A cover is needed for the raised deck at the front of a small camera drone. It hides the satellite receiver, guides the power button and continues the line of the back. Datum: x from the centreline, y forward, z up from the ground.

- Deck top at z 49, 1.3 mm thick. 1.7 mm screws, 5 mm long with a 1.4 mm point, come up through it at (±13.5, 33); two 2.2 mm locating holes at (±8, 19).
- Receiver 18 mm square, centred on (0, 38), top at z 51.5. It must see the sky by radio.
- The body's back ends at y 14: 58.1 high at the centre, nearly flat to x ±13.5, then falling at about 58°.
- Button 5.6 mm across at (0, 23.3), rising to z 58. Its 7.6 mm flange has its top at z 54.6 and must never be pressed by the cover.
- Load: a hand's grip. Outdoors, dry.
- 50,000 a year.

Radio must pass, so the hood is plastic: moulded ABS, 1.45 mm thick in the roof and 1.33 mm in the upright walls, open below so that the two mould halves part without a slide. Its rear edge stands at y 14.2, which leaves a 0.2 mm seam at the deck, and its section there repeats the flat and the chamfers of the back. From there it slopes down to the nose.

The screws come from below and leave no heads in sight. Each enters a 3.6 mm boss with a pilot 4.35 mm deep; after the deck, 3.7 mm of the screw is left. The last 1.4 mm of that is its point, so 2.3 mm of full thread holds. Two 1.9 mm pins find the 2.2 mm holes first and set the position.

The button runs in a 6.0 mm hole, 0.2 mm clear all round, lengthened by a boss that ends at z 55.1. That is 0.5 mm above the flange, so stacked tolerances can't hold the button down. A shallow recess, 0.45 mm deep, surrounds the button and leaves 1.0 mm of wall.

CAD program (CadQuery, mm):

```python
"""Hood."""

import math
import cadquery as cq

DRAFT = 1.0
RIB_DRAFT = 0.6
PILOT = 1.36
BOSS = 3.6
CROWN = 0.8
SEAM_Z = 14.5
BROW_TOP = 49
HOOD_SEAM = 14
UPPER_WALL = 1.3
HOOD_ROWS = [(12, 24.3, 40.8, 13.5, 57.7), (24, 24.3, 44.0, 13.2, 56.6), (36, 24.3, 47.1, 12.5, 55.0), (48, 24.3, 49.0, 11.5, 52.8), (61, 24.3, 48.3, 10.5, 49.7)]
HOOD_PLAN = [(18.4, HOOD_SEAM + 0.2, 0), (20.3, 50, 7), (11, 58.4, 14), (0, 59.8, 30)]
HOOD_WALL = 1.45
SCOOP, SCOOP_DEPTH = [(8, 17, 1.5), (10.3, 40, 2)], 0.45
HOOD_SCREW, HOOD_PIN = (13.5, 33), (8, 19)
BUTTON_Y = 23.3
BUTTON_D = 5.6
BUTTON_SEAT = 54.6
BUTTON_PLAY = 0.5  # under the hood, so that the switch is never pressed by the stack of tolerances
SIDES = (1, -1)


def tan(degrees):
    return math.tan(math.radians(degrees))


def both(half):
    """A whole outline from the corners of its right half."""
    return [*half, *((-p[0], *p[1:]) for p in reversed(half) if p[0])]


def outline(points, grow, at):
    """A closed wire through corners (u, v, radius), moved outward by grow."""
    spots = [cq.Vector(p[0], p[1], 0) for p in points]
    way = math.copysign(1, sum(a.cross(b).z for a, b in zip(spots, spots[1:] + spots[:1])))
    corners = []
    for k, p in enumerate(points):
        a = (spots[k] - spots[k - 1]).normalized()
        b = (spots[(k + 1) % len(spots)] - spots[k]).normalized()
        corner = spots[k] + cq.Vector(a.y + b.y, -a.x - b.x, 0) * (way * grow / (1 + a.dot(b)))
        if len(p) < 3 or not p[2]:
            corners.append([corner])
            continue
        r = max(p[2] + grow * way * math.copysign(1, a.cross(b).z), 0.25)
        half = math.acos(a.dot(b)) / 2
        corners.append([
            corner - a * (r * math.tan(half)),
            corner + (b - a).normalized() * (r * (1 / math.cos(half) - 1)),
            corner + b * (r * math.tan(half)),
        ])
    corners = [[at.toWorldCoords(v) for v in c] for c in corners]
    edges = []
    for c, after in zip(corners, corners[1:] + corners[:1]):
        if len(c) == 3:
            edges.append(cq.Edge.makeThreePointArc(*c))
        edges.append(cq.Edge.makeLine(c[-1], after[0]))
    return cq.Wire.assembleEdges(edges)


def drafted(points, z0, z1, grow=0.0, draft=DRAFT):
    """An outline drawn from z0 to z1, narrowing on the way."""
    levels = [(z0, grow), (z1, grow - abs(z1 - z0) * tan(draft))]
    wires = [outline(points, g, cq.Plane.named("XY", origin=(0, 0, z))) for z, g in levels]
    return cq.Workplane(obj=cq.Solid.makeLoft(wires, True))


def peg(x, y, d, tip, root, draft=RIB_DRAFT):
    """A round boss or core pin that has its diameter at the tip and thickens toward the root."""
    high = root - tip
    return cq.Workplane(obj=cq.Solid.makeCone(
        d / 2, d / 2 + high * tan(draft), high, cq.Vector(x, y, tip), cq.Vector(0, 0, 1)))


def pilot(x, y, mouth, end):
    """The cored hole for a thread-forming screw."""
    return peg(x, y, PILOT, mouth, end, -RIB_DRAFT)


def back_loft(rows, grow, foot):
    """The arched back with its chamfers and upright sides."""
    def side(w, z):
        return w - (z - SEAM_Z) * tan(DRAFT)

    wires = [
        outline(
            both([(side(w, foot), foot), (side(w, crease), crease, 3), (flat, edge, 2), (0, edge + CROWN, 120)]),
            grow,
            cq.Plane.named("XZ", origin=(0, y, 0)),
        )
        for y, w, crease, flat, edge in rows
    ]
    return cq.Workplane(obj=cq.Solid.makeLoft(wires))


def hood_skin(grow=0.0):
    return back_loft(HOOD_ROWS, grow, 30).intersect(
        drafted(both(HOOD_PLAN), BROW_TOP + 2 * grow, 62, 0.85 * grow, 2))


hood = hood_skin().cut(hood_skin(-HOOD_WALL))
hood = hood.cut(drafted(both(SCOOP), BROW_TOP + 3, 62, draft=-20).cut(back_loft(HOOD_ROWS, -SCOOP_DEPTH, 30)))

boss_limit = hood_skin(-0.8)
for s in SIDES:  # screw bosses and locating pins
    hood = (
        hood
        .union(peg(s * HOOD_SCREW[0], HOOD_SCREW[1], BOSS, BROW_TOP, 58).intersect(boss_limit))
        .cut(pilot(s * HOOD_SCREW[0], HOOD_SCREW[1], BROW_TOP, BROW_TOP + 4.35))
        .union(peg(s * HOOD_PIN[0], HOOD_PIN[1], 1.9, BROW_TOP - UPPER_WALL, 56.5))
    )

hood = hood.union(peg(0, BUTTON_Y, BUTTON_D + 2.8, BUTTON_SEAT + BUTTON_PLAY, 59).intersect(boss_limit))
hood = hood.cut(cq.Workplane("XY", origin=(0, BUTTON_Y, 50)).circle((BUTTON_D + 0.4) / 2).extrude(10))

result = hood
```
